The foot of a hand-pumped jack carries cylinder, pump and valves. The datum is its foot bolt's centre, with the jack's axis upwards.

- Foot bolt: M16, in a bracket 40 mm wide inside; thrust 73 kN, swinging a few degrees.
- Cylinder: M55 x 1.5, end face at 51.5, over a 47 x 2 O-ring.
- Reservoir tube: 80 outside, end at 68, with a 79 x 3 O-ring.
- Pump barrel: M24 x 1.5, 68 in front of the axis, on a copper ring at 58. Its link turns on an 8 mm pin, 32 to the far side, 66 up.
- Inlet and outlet: 8 mm balls under M10 x 1 screws. Release: the same, with a 12 mm stem. A washer under an M6 screw, 13 above the stem's axis, stands in the stem's neck, so that it can't be screwed out under pressure.
- Overload valve: 2 mm seat, M14 x 1.5 screw, 460 bar. It must never let the load down.
- M5 restrictor under the piston.
- No hand lapping. 3,000 a year.

One body has to join a round deck, a pump nose, an ear for the link and a hinge lug, and hold 460 bar. At this volume that is a sand casting in ductile iron, parted at the deck, with 2 degrees of draft and 3 mm of stock on top.

The lug is cast 46 mm wide and milled to 39. It nearly fills the bracket, so the bolt works in shear, and bears at 73 kN / (39 x 16 mm) = 117 MPa.

All valve bores and cross passages are straight drillings at one level, 39 mm above the bolt. Two plugged galleries link them. The overload valve taps the pump's side of the outlet ball, so it can't release the load.

Ball seats are reamed to 5 mm and coined by a blow on the ball. The suction port is 7 mm wide, so a deburring tool reaches its crossing. The overload bore is 12.5 mm, wide enough for a slim chuck to carry the drill and reamer to its 2 mm seat.

The model, in CadQuery:

```python
"""Valve base."""

from math import hypot, radians, sqrt, tan
import cadquery as cq

X, Y, Z = cq.Vector(1, 0, 0), cq.Vector(0, 1, 0), cq.Vector(0, 0, 1)
M16_HOLE = 16.5
BRACKET = (40, 8, 18)
CYLINDER_D = 55
SHELL_D = 80
UNDERSIDE, GALLERY, FLOOR, SHELL_SEAT, PUMP_FLOOR, DECK = 28, 39, 50, 68, 58, 78
BASE_D, NOSE, BOSS, JACK_LUG, DRAFT, STOCK = 100, (91, -42, 20), (26, 60), (56, 46, 20), 2, 3
LUG_FIT, LUG_FIT_TO = BRACKET[0] - 1, 24.5  # the lug is milled to fill the bracket, so that the bolt works in shear
PUMP_X = 68
EAR = (20, 60, 24)
EAR_Z = 66
ARM = 32
PORT_R, RELEASE_X, LOAD_Y, DELIVERY_Y, INLET_Y, RELIEF_Y = 32.5, 8, -13, -18, -3, 10
SUCTION_D, SUCTION_X = 7, 33.3  # wider than the other ports, so that a deburring tool reaches the inlet drilling at its foot
FRONT_FACE, SIDE_FACE, BOSS_FACE = 88, -39, 57
FINE = 1.5
POINT = tan(radians(31))
SEAT = 5
CHAMBER = 9
CHECK_DEPTH = 26
RELEASE_DEPTH = 31
RESTRICTOR = (5, 5, 0.7)
RELIEF_SEAT = 2
RELIEF_THREAD = 14
RELIEF_DEPTH = 53
RELIEF_SET = 20
RELIEF_BORE = RELIEF_THREAD - FINE  # wide enough for the slim chuck that carries the seat's drill and reamer down to its floor
SMALL_HOLE = 8.2
FOOT_SEAL = (47, 2)  # an O-ring under the cylinder's end, which is screwed down metal to metal
CYLINDER_Z = FLOOR + 0.75 * FOOT_SEAL[1]
BARREL_THREAD = 24
VALVE_THREAD = 10
STEM = 12
STOP_AT = 13
BASE_IN = [*[(FOOT_SEAL[0] + 2 * FOOT_SEAL[1], z) for z in (FLOOR, CYLINDER_Z)], (CYLINDER_D, CYLINDER_Z), (CYLINDER_D, SHELL_SEAT),
           (SHELL_D + 0.5, SHELL_SEAT), (SHELL_D + 0.5, DECK - 1), (SHELL_D + 1.5, DECK)]
BASE_RELIEF, SHELL_GROOVE = (CYLINDER_D + 0.4, CYLINDER_Z, CYLINDER_Z + 3), (84.8, SHELL_SEAT + 3, SHELL_SEAT + 7)
INLET, OUTLET = (cq.Vector(FRONT_FACE, INLET_Y, GALLERY), -X), (cq.Vector(PUMP_X, SIDE_FACE, GALLERY), Y)
RELEASE, RELIEF = (cq.Vector(RELEASE_X, -BOSS_FACE, GALLERY), Y), (cq.Vector(-BOSS_FACE, RELIEF_Y, GALLERY), X)
GALLERIES = [cq.Vector(FRONT_FACE, y, GALLERY) for y in (DELIVERY_Y, RELIEF_Y)]
GALLERY_END, LOAD_PORT = RELEASE_X - 1, cq.Vector(RELEASE_X, LOAD_Y, FLOOR)
RESERVOIR_PORTS = [(SUCTION_X, INLET_Y, SUCTION_D), (RELEASE_X, -sqrt(PORT_R**2 - RELEASE_X**2), SEAT), (-sqrt(PORT_R**2 - RELIEF_Y**2), RELIEF_Y, SEAT)]
DRILLINGS = [  # every tap goes three pitches or more past its screw
    (cq.Vector(PUMP_X, 0, DECK), -Z, [(BARREL_THREAD - FINE, DECK - PUMP_FLOOR, "flat"), (SEAT, DECK - GALLERY), (BARREL_THREAD, 17.5, FINE)]),
    *[(cq.Vector(x, y, SHELL_SEAT), -Z, [(d, SHELL_SEAT - GALLERY)]) for x, y, d in RESERVOIR_PORTS],
    (LOAD_PORT, -Z, [(4.2, FLOOR - GALLERY), (RESTRICTOR[0], 8, 0.8)]),
    *[(*valve, [(18, 0, "flat"), (CHAMBER, CHECK_DEPTH), (SEAT - 0.2, depth), (SEAT, CHECK_DEPTH + 4, "ream"), (VALVE_THREAD, 14.5, 1)])
      for valve, depth in ((INLET, FRONT_FACE - SUCTION_X), (OUTLET, RELIEF_Y - SIDE_FACE - 1))],
    *[(mouth, -X, [(10, 0, "flat"), (7, FRONT_FACE - GALLERY_END), (8, 11, 1)]) for mouth in GALLERIES],
    (cq.Vector(PUMP_X + EAR[0] / 2, ARM, EAR_Z), -X, [(SMALL_HOLE, EAR[0] + 1)]),
    (*RELIEF, [(18, 0, "flat"), (RELIEF_BORE, RELIEF_DEPTH), (RELIEF_THREAD, RELIEF_SET + 6, FINE)]),
    (cq.Vector(0, -JACK_LUG[1] / 2, 0), Y, [(M16_HOLE, JACK_LUG[1] + 1)]),
    (*RELEASE, [(18, 0, "flat"), (CHAMBER, RELEASE_DEPTH), (STEM - 0.3, 10.5, "flat"), (STEM + 1.5, 0), (SEAT - 0.2, BOSS_FACE + LOAD_Y + 2),
                (STEM, 10, "ream"), (SEAT, RELEASE_DEPTH + 4, "ream"), (VALVE_THREAD, 23, 1)]),
    (RELEASE[0] + Z * STOP_AT, Y, [(22, 0, "flat"), (5, 14), (6, 10, 1)]),
]
RELIEF_HOLES = [(RELIEF[0] + X * RELIEF_DEPTH, X, RELIEF_SEAT, BOSS_FACE + GALLERY_END - RELIEF_DEPTH)]


def drill(body, holes):
    for start, way, d, depth in holes:
        body = body.cut(cq.Solid.makeCylinder(d / 2, depth, start, way))
    return body


def recess(body, d, z0, z1):
    """A groove inside a bore on z."""
    return drill(body, [(Z * z0, Z, d, z1 - z0)])


def rounded(wire, radius, corners):
    """A flat outline with its corners at these points rounded."""
    return wire.fillet2D(radius, [min(wire.Vertices(), key=lambda v: hypot(v.X - x, v.Y - y)) for x, y in corners])


def drafted(section, top, depth):
    """A block with draft, downward from its top; section(inset) is its outline."""
    wires = [section(drop * tan(radians(DRAFT))).moved(cq.Location((0, 0, top - drop))) for drop in (0, depth)]
    return cq.Workplane(obj=cq.Solid.makeLoft(wires, True))


def plan(inset):
    """The outline of the body, with its nose and its two bosses."""
    r = BASE_D / 2 - inset
    right, front, back = NOSE[0] - inset, NOSE[1] + inset, NOSE[2] - inset
    half, end = BOSS[0] / 2 - inset, inset - BOSS[1]
    x0, x1 = RELEASE_X - half, RELEASE_X + half
    y0, y1 = RELIEF_Y - half, RELIEF_Y + half

    def across(v):
        return sqrt(r**2 - v**2)

    inner = [(x1, -across(x1)), (across(front), front), (across(back), back),
             (-across(y1), y1), (-across(y0), y0), (x0, -across(x0))]
    wire = (
        cq.Workplane("XY")
        .moveTo(*inner[0])
        .threePointArc((r / 2, -r * sqrt(3) / 2), inner[1])
        .lineTo(right, front)
        .lineTo(right, back)
        .lineTo(*inner[2])
        .threePointArc((0, r), inner[3])
        .lineTo(end, y1)
        .lineTo(end, y0)
        .lineTo(*inner[4])
        .threePointArc((-r * sqrt(0.5), -r * sqrt(0.5)), inner[5])
        .lineTo(x0, end)
        .lineTo(x1, end)
        .close()
        .val()
    )
    wire = rounded(wire, 4 + inset, inner)
    wire = rounded(wire, 4 - inset, [(right, back), (end, y1), (end, y0), (x0, end), (x1, end)])
    return rounded(wire, 8 - inset, [(right, front)])


def ear(inset):
    """The outline of the ear."""
    wire = (
        cq.Workplane("XY", origin=(PUMP_X, ARM + 11 - EAR[1] / 2, 0))
        .rect(EAR[0] - 2 * inset, EAR[1] - 2 * inset)
        .val()
    )
    return wire.fillet2D(3 - inset, wire.Vertices())


def valve_casting():
    """The valve base as cast, parted at its deck, which carries machining stock."""
    deck = DECK + STOCK
    casting = drafted(plan, deck, deck - UNDERSIDE).union(drafted(ear, deck, EAR[2] + STOCK))
    x0, x1 = PUMP_X - EAR[0] / 2, PUMP_X + EAR[0] / 2
    casting = casting.edges(
        cq.selectors.BoxSelector((x0 - 1, NOSE[2] - 2, DECK - EAR[2] - 1), (x1 + 1, NOSE[2] + 1, deck + 1), boundingbox=True)
    ).fillet(2.5)

    length, width, rim = JACK_LUG
    side = (
        cq.Sketch()
        .polygon([(-rim, -rim), (rim, -rim), (length / 2, UNDERSIDE), (-length / 2, UNDERSIDE), (-rim, -rim)])
        .vertices("<Y")
        .fillet(rim - 2)
    )
    lug = (
        cq.Workplane("XZ")
        .placeSketch(side)
        .extrude(width / 2, both=True)
        .intersect(drafted(
            lambda inset: cq.Workplane("XY").rect(2 * (length - inset), width - 2 * inset).val(),
            UNDERSIDE, UNDERSIDE + rim,
        ))
    )
    return casting.union(lug).edges(
        cq.selectors.BoxSelector(
            (-length / 2 - 1, -width / 2 - 1, UNDERSIDE - 1), (length / 2 + 1, width / 2 + 1, UNDERSIDE + 1), boundingbox=True
        )
    ).fillet(3)


base = (
    valve_casting()
    .cut(cq.Workplane("XY", origin=(0, 0, DECK)).box(4 * BASE_D, 4 * BASE_D, BASE_D, centered=(True, True, False)))
    .cut(cq.Workplane("XY", origin=(0, 0, LUG_FIT_TO - BASE_D / 2)).rarray(1, LUG_FIT + 10, 1, 2).box(BASE_D, 10, BASE_D))
    .cut(cq.Workplane("XZ").polyline([(0, FLOOR), *[(d / 2, z) for d, z in BASE_IN], (0, DECK)]).close().revolve())
)
base = recess(base, *BASE_RELIEF)
base = recess(base, *SHELL_GROOVE)
for mouth, way, steps in DRILLINGS:
    for d, depth, *kind in steps:
        base = drill(base, [(mouth - way * 4, way, d, depth + 4)])
        if not kind:
            base = base.cut(cq.Solid.makeCone(d / 2, 0, d / 2 * POINT, mouth + way * depth, way))
base = drill(base, RELIEF_HOLES)

result = base
```
